A knob on top of a pool robot switches it on by moving a magnet over a sealed box far below. This part joins knob and magnet. Datum: the knob's axis where it meets the robot's skin; depths run down that axis.

- The knob's stem, 8 mm with a flat at 7, reaches down to 12.4 mm and is glued in.
- A fixed bush guides the part from 2.5 to 16 mm deep, bore 12.2 to 12.4 mm, 16.6 outside. Its lower end has a notch 3 mm high over 120° of turn.
- The turn must end after 90° both ways, by that notch, under 0.5 N m from the hand.
- It must stay where it is set; an O-ring 10 × 1.5 is at hand.
- Magnet 15 × 5, glued, 16 mm off the axis, its lower face 115 mm deep.
- It goes in from below.
- Always wet; 20,000 a year.

Both ends are glued, so I choose ASA: epoxy holds on it, where it would peel from acetal or polypropylene.

The neck is 12 mm across and runs in the bush. A groove 2 mm wide at 7 mm depth takes the O-ring, squeezed by about a quarter, and its friction holds the knob where it is left. The socket for the stem passes under that groove and leaves about 1 mm of wall, the thinnest place of the part.

Under the bush a collar of 16.6 mm keeps the rod from being pulled out upward. On it stands a lug 30° wide. In the 120° notch that leaves the 90° of turn, and 0.5 N m puts 70 N on its flank, about 12 MPa.

From there a blade, 7 × 3.6 mm, runs down and cranks out to a cup 16 mm off the axis, which holds the magnet in a pocket of 15.2 mm, open below. The pocket is only as deep as the magnet, whose lower face would lie bare in the water and rust, so the epoxy must cover that face too, out onto the cup's rim. The part leaves its mould sideways, so its shoulders are slight cones.

CAD program (CadQuery, mm):

```python
"""Magnet rod. Carries the knob's turn down to a magnet over the sealed box; its shoulders are cones, as it leaves the mould sideways"""

import math
import cadquery as cq

BORE_DRAFT = 0.5
KNOB_SINK = 2.5
ROD_D, ROD_NECK, ROD_LONG, ROD_CRANK, ROD_BLADE, MAGNET_D, MAGNET_H = 12, 16, 115, 16, 7, 15, 5
STEM_D = 8


def lean(length, draft):
    return length * math.tan(math.radians(draft))


def polar(radius, angle, centre=(0, 0)):
    return centre[0] + radius * math.cos(math.radians(angle)), centre[1] + radius * math.sin(math.radians(angle))


def turned(profile):
    """A section of (radius, height) points revolved about z."""
    return cq.Workplane("XZ").polyline(profile).close().revolve(360, (0, 0, 0), (0, 1, 0))


def flatted(d, flat):
    """A round section with one flat toward +x."""
    return cq.Sketch().circle(d / 2).push([(flat, 0)]).rect(d, d, mode="s")


r, top, collar, cup, half = ROD_D / 2, -KNOB_SINK + 0.1, -ROD_NECK - 0.1, MAGNET_D / 2 + 1.8, ROD_BLADE / 2

shaft = turned([(0, top), (r - 0.5, top), (r, top - 0.5), (r, -6.95), (r - 1, -7), (r - 1, -9), (r, -9.05), (r, collar), (8.3, collar - 0.1),
    (8.3, collar - 2.3), (0, collar - 2.7)])
lug = (
    cq.Workplane("XY", origin=(0, 0, collar - 1))
    .polyline([(0, 0), polar(8.2, -15), polar(8.2, 15)]).close()
    .extrude(3.8)
)  # stop lug

# the cranked blade, drafted both ways from its middle plane
outline = cq.Wire.makePolygon([cq.Vector(x, 0, z) for x, z in [
    (-half, collar - 1), (-half, 38 - ROD_LONG), (ROD_CRANK - 5, MAGNET_H + 1 - ROD_LONG), (ROD_CRANK + 5, MAGNET_H + 1 - ROD_LONG),
    (half, 40 - ROD_LONG), (half, collar - 1)]], close=True)
edge = outline.offset2D(-lean(1.8, 2), "intersection")[0].translate(cq.Vector(0, -1.8, 0))
blade = cq.Workplane(obj=cq.Solid.makeLoft([outline, edge], True)).mirror("XZ", union=True)

holder = turned([(0, 0), (cup, 0), (cup, MAGNET_H + 1.7), (0, MAGNET_H + 2.1)]).translate((ROD_CRANK, 0, -ROD_LONG))
magnet = (
    cq.Workplane("XY", origin=(ROD_CRANK, 0, -ROD_LONG))
    .circle((MAGNET_D + 0.2) / 2)
    .extrude(MAGNET_H, taper=BORE_DRAFT)
)
stem = (
    cq.Workplane("XY", origin=(0, 0, top))
    .placeSketch(flatted(STEM_D + 0.1, STEM_D - 0.9))
    .extrude(collar + KNOB_SINK, taper=BORE_DRAFT)
)

result = shaft.union(lug).union(blade).union(holder).cut(magnet).cut(stem)
```
